Small parts, up to 16 mm wide and 9 high, leave a vibrating bowl in single file on a narrow floor. Its outer edge needs a low guard.

Datum: the centre of the floor's curve, on its top face. The edge follows a radius of 223 mm from 235° to 270°, then runs straight for 124 mm to the exit. The floor is 2 mm stainless. A block holds it up to 35 mm along the straight; beyond that it is about 20 mm wide, with brackets at about 40 and 111. At 235° a lip of 2 mm sheet, 3 mm above the floor, butts on your piece. A separate upper rail begins 5 mm above the floor. The block is slid in from outside after welding, and can be lifted about 4 mm on the way.

The bowl shakes at 120 Hz and is wiped wet. 60 a year.

The guard has two jobs: to keep the parts' feet on the floor, and to stiffen its edge.

For the first, it stands 3 mm above the floor. That continues the lip before it, passes under the upper rail with 2 mm to spare, and lets the block be lifted over it.

For the second, it reaches down to the floor's underside along the curve and the first 63 mm of the straight. From there to the exit it goes 13 mm below the floor's face. The strip is then 16 mm high instead of 5, which makes it about 33 times as stiff against bending up and down, over the last 61 mm.

It is one strip of 2 mm 304, laser cut and rolled over the curved part only, so there is no joint where the curve ends. The corners at step and exit are rounded by 1 mm, and the edges are brushed.

CAD program (OpenSCAD, mm):

```openscad
// Low rail.

$fn = 96;

TRACK_T = 2;
EXIT_R = 223;
EXIT_L = 124;
LOW_RAIL_FROM = 235;
LOW_RAIL_UP = 3;
LOW_RAIL_DOWN = 13;
LOW_RAIL_STEP = 63;
CORNER_R = 1;
eps = 0.01;

// Part of a ring.
module sector(inner, outer, start, end, height) {
    rotate([0, 0, start])
        rotate_extrude(angle = end - start, $fn = 720)
            translate([inner, 0])
                square([outer - inner, height]);
}

// Side view of the straight rail, square where it meets the curve.
module side() {
    run_in = 3 * CORNER_R;
    intersection() {
        offset(r = -CORNER_R) offset(r = 2 * CORNER_R) offset(delta = -CORNER_R)
            polygon([
                [-run_in, LOW_RAIL_UP],
                [-run_in, -TRACK_T],
                [LOW_RAIL_STEP, -TRACK_T],
                [LOW_RAIL_STEP, -LOW_RAIL_DOWN],
                [EXIT_L, -LOW_RAIL_DOWN],
                [EXIT_L, LOW_RAIL_UP]
            ]);
        translate([-eps, -LOW_RAIL_DOWN - 1])
            square([EXIT_L + 1, LOW_RAIL_DOWN + LOW_RAIL_UP + 2]);
    }
}

union() {
    translate([0, 0, -TRACK_T])
        sector(EXIT_R, EXIT_R + TRACK_T, LOW_RAIL_FROM, 270, TRACK_T + LOW_RAIL_UP);
    translate([0, -EXIT_R, 0])
        rotate([90, 0, 0])
            linear_extrude(TRACK_T)
                side();
}
```
